A glowing band runs right round a hotel robot to show what it is doing. Six equal pieces make up the band.

Radii are from the robot's centre, heights from the deck it stands on.
- The deck is a plate of radius 232 with M4 threads at radius 217.5, 18 degrees either side of each piece's middle.
- The white body above begins at height 24.3 with radius 243, which leaves a 0.3 mm seam over a band 24 high; the band should run flush into it.
- A self-adhesive LED strip, 10 mm wide with an LED every 24 mm, must be held upright facing outward, and its separate spots should blur.
- On one side of the robot, a rib inside the body's foot leans inward on this part at radius 228.8, height 27.
- Trolleys and shoes will knock it.

Make 9,000 a year.

The band has to scatter light and take knocks, which points to diffusing polycarbonate. Six pieces from one mould need a far smaller tool than a ring 487 mm across, and 9,000 a year keeps that tool busy.

The section is a floor with two upright walls. The outer wall glows: about 2 mm thick, 24 mm high, radius 243.3 at its foot and 243 at its top, where it meets the body. The inner wall, 2.5 mm thick and 30 mm high, carries the LED strip on its outer face at radius 228.5. That leaves over 10 mm between the LEDs and the glowing wall for the spots to spread. For LEDs 24 mm apart it is too little: the wall gets about 2.6 times as much direct light in front of an LED as midway between two, so the spots will show with that strip. To blur them the gap would have to be about 25 mm, which would put the inner wall behind the screws and out of the rib's reach. The strip's designer is therefore asked for one of the same width with its LEDs 10 mm apart, which evens the light to within 5%. Each LED then need give only about 42% of the light, so the strip draws about the same power. It sticks to the same wall. The inner wall's extra height also gives the body's rib something to lean on.

The 2.5 mm floor runs in to radius 210 and has two 4.5 mm screw holes. Both walls lean slightly, so the piece leaves the mould straight up. Each spans 59.9 degrees, which leaves a fine gap at the joints.

Knocked polycarbonate cracks from sharp inside corners, so the three where the walls rise from the floor have a radius of 1 mm.

The model, in build123d:

```python
"""Light arc."""

import math
from build123d import *

FOOT_R, FOOT_Z = 243, 222
RIB_DRAFT = 0.6
RING_Z, RING_R, ARCS = 198, FOOT_R + 0.3, 6  # RING_Z is the deck's top, over the ground like FOOT_Z and FENCE_Z; the band's foot stands 0.3 out from its top, for draft
RING_IN = 210
LED_R = 228.5
FENCE_Z = 228
ARC_SCREW_R = 217.5
ARC_SCREW_TURN = 18
ARC_FLOOR = 2.5
ARC_ROUND = 1  # at the feet of both walls, since knocked polycarbonate cracks from sharp corners
SIDES = (1, -1)
CLEAR = {3: 3.4, 4: 4.5, 5: 5.5, 6: 6.6}  # clearance holes


def tan(degrees):
    return math.tan(math.radians(degrees))


def polar(radius, bearing, z=0):
    return Vector(radius * math.sin(math.radians(bearing)), -radius * math.cos(math.radians(bearing)), z)


def fence_radius(z):
    """The face of the light ring's fence, which carries the LED strip."""
    return LED_R - (z - RING_Z - ARC_FLOOR) * tan(RIB_DRAFT)


top, floor, fence = FOOT_Z - RING_Z, ARC_FLOOR, FENCE_Z - RING_Z
sweep, lean = 360 / ARCS - 0.1, LED_R - fence_radius(FENCE_Z)
with BuildPart() as arc:
    with BuildSketch(Plane.XZ.rotated((0, 0, -90 - sweep / 2))) as section:
        Polygon((RING_IN, 0), (RING_R, 0), (FOOT_R, top), (FOOT_R - 1.8, top), (FOOT_R - 2.1, floor), (LED_R, floor), (LED_R - lean, fence),
                (LED_R - 2.5 + lean, fence), (LED_R - 2.5, floor), (RING_IN, floor), align=None)
        fillet(section.vertices().group_by(Axis.Y)[1].sort_by(Axis.X)[1:], ARC_ROUND)  # all at the floor's top but its inner edge
    revolve(axis=Axis.Z, revolution_arc=sweep)
    with Locations(*[polar(ARC_SCREW_R, s * ARC_SCREW_TURN) for s in SIDES]):
        Hole(CLEAR[4] / 2)

result = arc.part
```
